- Lets a boat seat's top plate slide fore and aft on a fixed carriage, one on each side.
- Carriage edge: cast and powder-coated aluminium, 7 mm thick before coating and 123 mm long. Two lugs, 1.2 mm high, stand on its top face near the ends, 115 mm apart. They reach 5 mm in from the edge.
- Plate channel round that edge: 10.7 mm high inside, centred on the carriage's thickness. Its side wall is 2.5 mm beyond the carriage's edge, and its lower lip ends 5.5 mm inside that edge.
- The part stays with the carriage while the plate slides 178 mm.
- Load: up to 820 N down near one end, 220 N up at the other.
- Salt, grit, no regular greasing.
- 24,000 a year, two per seat.

The glide has to separate two aluminium parts above, below and at the side. A C-shaped channel does all three, and since the section never changes, it is extruded in acetal and sawn to length.

The slot is 7.4 mm high for the 7 mm edge. A usual powder coat of 0.06 to 0.08 mm on each face brings the edge to 7.12 to 7.16 mm, and the casting may add another 0.1 mm. A 7.1 mm slot wouldn't go on freely, while this one leaves 0.14 mm even on a 7.26 mm edge. Outside it measures 10.4 mm, which leaves 0.3 mm for sliding in the channel. Its two flanges are 1.5 mm thick, so the upper one stands above the 1.2 mm lugs and the plate can't rub on them.

The back of the C is 2.1 mm thick and fills most of the 2.5 mm side gap.

At 114.2 mm long it drops between the lugs with 0.8 mm to spare. They carry it along, and the channel keeps it from coming off sideways, so it needs no fastener. If the heavier end load spreads over 20 mm of length, the pressure is 820 / (20 × 5) = 8.2 MPa. That local value is still to be tested.

The part in CadQuery (millimetres):

```python
"""Glide."""

import cadquery as cq

GLIDE_H, GLIDE_SLOT, GLIDE_DEPTH, GLIDE_Y = 10.4, 7.4, 7.2, 81
TONGUE_L = 123
TONGUE_Y = 86
LUG_L = 4

glide_l = TONGUE_L - 2 * (LUG_L + 0.4)

slot = cq.Workplane("XY").box(
    glide_l, TONGUE_Y - GLIDE_Y + 0.1, GLIDE_SLOT, centered=(True, False, True)
)

glide = (
    cq.Workplane("XY")
    .box(glide_l, GLIDE_DEPTH, GLIDE_H, centered=(True, False, True))
    .edges("|X")
    .fillet(0.8)
    .cut(slot)
)

result = glide
```
